The robot's neck needs a floor to stand on, across the top of the chest frame.

Use the neck's turning axis as datum, with y to the rear. The neck drive stands upright on your part. Its flat foot has a 10 mm pilot, 2 mm long, and four M2.5 threads on a 42.5 mm circle at 45 degrees to x and y; they begin 2.5 mm above its face, behind plain holes. Two collar posts come down on the same level at x = ±47, y = 0, each with an M3 screw from above. The frame's front and rear plates have their inner faces at y = −77 and y = +53. Each has two 4.5 mm holes at x = ±49, 4 mm below the drive's foot. The frame's side plates are at x = ±65. The waist's roll drive lies below, with its top 17 mm under the neck drive's foot.

The drive can put 7 N m into your part, turning or tilting. One per robot, 100 a year.

The loads are small. 7 N m across the 130 mm between the frame plates is only 54 N at each end, so the threads set the thickness and not the bending. The frame screws enter the edges, and an 8 mm plate leaves 2 mm of metal on each side of an M4 thread, with the holes in mid-thickness as asked.

I mill it from 6061-T6 plate, 112 × 130 mm, which keeps 9 mm clear of each side plate. The neck drive has a 10 mm bore for its pilot and four 2.9 mm holes, with the screws coming from below. At 7 N m each of them sees about 82 N sideways. They must go in before the plate enters the frame, because the roll drive leaves only 9 mm beneath it. Two M3 threads take the collar posts. A 72 × 26 mm window with rounded corners lies in front of the drive.

The model, in build123d:

```python
"""Neck deck, drawn at its place in the robot: z = 0 is the floor, and the neck's turning axis stands at x = 0, y = 12."""

import math
from collections import namedtuple
from build123d import *

NECK_Y = 12
Y = Vector(0, 1, 0)
Z = Vector(0, 0, 1)


def polar(r, angle):
    return r * math.cos(math.radians(angle)), r * math.sin(math.radians(angle))


def circle_of(d, count, start=0):
    return [polar(d / 2, start + 360 * k / count) for k in range(count)]


def outline(points, plane=Plane.XY):
    """A sketch through points (u, v); (u, v, r) rounds that corner."""
    corners, edges = [], []
    for a, b, c in zip([points[-1], *points], points, [*points[1:], points[0]]):
        here, r = Vector(*b[:2]), (*b, 0)[2]
        back, on = (Vector(*a[:2]) - here).normalized(), (Vector(*c[:2]) - here).normalized()
        half = math.radians(back.get_angle(on)) / 2
        corners.append([here + back * (r / math.tan(half)), here + (back + on).normalized() * (r / math.sin(half) - r), here + on * (r / math.tan(half))] if r else [here])
    for corner, following in zip(corners, [*corners[1:], corners[0]]):
        if len(corner) == 3:
            edges.append(Edge.make_three_point_arc(*corner))
        if (corner[-1] - following[0]).length > 1e-6:
            edges.append(Edge.make_line(corner[-1], following[0]))
    return flat_face(edges, plane)


def flat_face(edges, plane):
    face = Face(Wire(edges))
    return plane * (face if face.normal_at().Z > 0 else -face)


def half_section(points):
    """The sketch (r, z) of a round piece."""
    return outline(points, Plane.XZ)


def rod(d, start, way, length):
    return Solid.make_cylinder(d / 2, length, Plane(start, z_dir=way))


def slab(xs, ys, zs):
    return Solid.make_box(*(max(v) - min(v) for v in (xs, ys, zs)), Plane((min(xs), min(ys), min(zs))))


def prism(face, way):
    return Solid.extrude(face, way)


def spun(points, at=Plane.XY):
    return at * Solid.revolve(half_section(points), 360, Axis.Z)


def cut(*solids):
    add(list(solids), mode=Mode.SUBTRACT)


Thread = namedtuple("Thread", "pitch clear cap_d button_d button_h key")
METRIC = {2: Thread(0.4, 2.4, 3.8, 3.5, 1.1, 1.5), 2.5: Thread(0.45, 2.9, 4.5, 4.7, 1.4, 2), 3: Thread(0.5, 3.4, 5.5, 5.7, 1.65, 2.5), 4: Thread(0.7, 4.5, 7, 7.6, 2.2, 3),
          5: Thread(0.8, 5.5, 8.5, 9.5, 2.75, 4), 6: Thread(1, 6.6, 10, 10.5, 3.3, 5), 8: Thread(1.25, 9, 13, 14, 4.4, 6), 10: Thread(1.5, 10.5, 16, 17.5, 5.5, 8)}
BALL_BEARINGS = {"608": (8, 22, 7), "6800": (10, 19, 5), "6801": (12, 21, 5), "6802": (15, 24, 5), "6803": (17, 26, 5), "6805": (25, 37, 7), "6902": (15, 28, 7)}
THREAD_DEPTH, DRILL_POINT = 2.5, 140  # blind threads, in diameters
LEAD_IN = 0.5


def tapped(m, start, way, depth=None):
    """A blind tapped hole with its run-out and drill point."""
    depth, core = depth or THREAD_DEPTH * m, (m - METRIC[m].pitch) / 2
    floor = depth + 2.5 * METRIC[m].pitch
    return spun([(0, 0), (m / 2, 0), (m / 2, depth), (core, depth), (core, floor), (0, floor + core / math.tan(math.radians(DRILL_POINT / 2)))], Plane(start, z_dir=way))


def seat(d, start, way, depth, through=0):
    """A bore with a lead-in and, if through is given, a smaller hole behind it."""
    rest = [(through / 2, depth), (through / 2, depth + 6), (0, depth + 6)] if through else [(0, depth)]
    return spun([(0, 0), (d / 2 + LEAD_IN, 0), (d / 2, LEAD_IN), (d / 2, depth), *rest], Plane(start, z_dir=way))


def frame(origin, z, x):
    return Plane(origin, x_dir=x, z_dir=z).location


class Module:
    def __init__(self, **sizes):
        self.__dict__.update(sizes)
        self.spigot_d = self.lock_d + (4 if self.d < 60 else 5 if self.d < 100 else 7)
        self.flange_z = self.plate + math.ceil(2 * METRIC[self.m].button_h + 1) / 2  # the output's face
        self.roller_z = self.plate - self.lock  # front of the crossed-roller bearing
        self.gear_z = self.roller_z - self.roller[2]
        self.web_z, self.gear_d = self.gear_z - self.gear, self.roller[1] - 0.5  # the ring gear passes the bearing's seat freely
        self.row = (self.gear - self.disc - 2 * CHEEK - 3 * GEAR_PLAY) / 2  # width of each of the two rows of teeth
        self.sun_z = self.web_z + GEAR_PLAY + CHEEK + self.row
        self.drive_pins = circle_of(self.pins[1], 4, 45)
        self.room_z = self.web_z - 1 - BALL_BEARINGS[self.ball][2]
        self.shield_z = self.room_z - self.stator - 2
        self.brake_z = self.shield_z - 1 - BALL_BEARINGS[self.ball][2]
        self.magnet_z = self.brake_z - self.brake - 0.5
        self.board_z = self.magnet_z - MAGNET - ENCODER_GAP  # the board's front
        self.rear_z = self.board_z - BOARD - self.plugs
        self.end_z = self.rear_z - self.cap
        self.shield_d = self.stator_d + (1 if self.d < 60 else 2)
        self.rim_r = self.shield_d / 2 - 2.7
        self.bolts = circle_of(self.bolt_d, self.count, 180 / self.count)
        self.out_bolts = circle_of(self.out_d, self.count, 180 / self.count)
        self.board_bolts = circle_of(2 * self.rim_r, 2, 90)
        self.brake_bolts = circle_of(self.brake_d - 7, 2, 90)
        self.lead_at, self.brake_lead_at = polar(self.lead[1], LEAD_ANGLE), polar(self.brake_d / 2 + 1, BRAKE_LEAD_ANGLE)


MAGNET = 1.5
ENCODER_GAP = 2.5
BOARD = 1.6
LEAD_ANGLE = 135
BRAKE_LEAD_ANGLE = 225
CHEEK = 0.8
GEAR_PLAY = 0.3
M110 = Module(d=110, bolt_d=100, m=5, count=8, plate=8, lock=6, lock_d=78, pitch=1, roller=(60, 76, 8), flange_d=67, pilot_d=30, out_d=48, dowel=5, cord=1.5, gear=18, disc=3, pins=(4, 69), ball="6803", tube=(13, 1),
              stator_d=85, stator=15, rotor_d=54, brake=9, brake_d=68, holds=1.5, brake_watts=11, rings=(44, 19), lead=(5, 38.5), plugs=8.9, legs=3, notch=29, grip=12, key=(29, 3), cap=4, cable=7, core=2.4, wire=2, torque=1.4, amps=9,
              grams=dict(roller=105, ring=105, output=165, carrier=120, sun=16, stator=330, rotor=110, brake=190))
M48 = Module(d=48, bolt_d=42.5, m=2.5, count=4, plate=4, lock=4, lock_d=33, pitch=0.75, roller=(20, 31, 5), flange_d=25, pilot_d=10, out_d=15, dowel=2, cord=1, gear=10, disc=2, pins=(2.5, 27), ball="6800", tube=(7, 0.5),
             stator_d=35, stator=9, rotor_d=21, brake=0, brake_d=0, rings=(25, 11), lead=(3.5, 16), plugs=6.4, legs=0.5, notch=14, grip=2.5, key=(6, 2), cap=2.5, cable=3, core=1.1, wire=1.1, torque=0.11, amps=1,
             grams=dict(roller=16, ring=13, output=18, carrier=9, sun=1, stator=38, rotor=11))


def rear_holes(s, at, thickness):
    """In a bracket that a module's rear is screwed to."""
    pilot = s.pilot_d - 2 * (s is M110)
    return [at * tool for tool in (seat(pilot, (0, 0, s.end_z), -Z, thickness), *(rod(METRIC[s.m].clear, (*p, s.end_z), -Z, thickness) for p in s.bolts))]


PLATE = 8


def window(points, plane, thickness):
    return prism(outline([(*p, 10) for p in points], plane), plane.z_dir * thickness)


TORSO_Y = 65
NECK_DECK_Z = 1230
NECK_DECK_BOLTS = (-49, 49)
NECK_YAW = frame((0, NECK_Y, NECK_DECK_Z + PLATE - M48.end_z), Z, Y)
COLLAR_POST_X = 47

with BuildPart() as deck:
    add(slab((-56, 56), (-TORSO_Y, TORSO_Y), (NECK_DECK_Z, NECK_DECK_Z + PLATE)))
    cut(window([(-36, -46), (36, -46), (36, -20), (-36, -20)], Plane.XY.offset(NECK_DECK_Z), PLATE))
    cut(*rear_holes(M48, NECK_YAW, PLATE), *(rod(3, (way * COLLAR_POST_X, NECK_Y, NECK_DECK_Z), Z, PLATE) for way in (-1, 1)))
    cut(*(tapped(4, (x, way * TORSO_Y, NECK_DECK_Z + PLATE / 2), -way * Y) for way in (-1, 1) for x in NECK_DECK_BOLTS))

result = deck.part
```
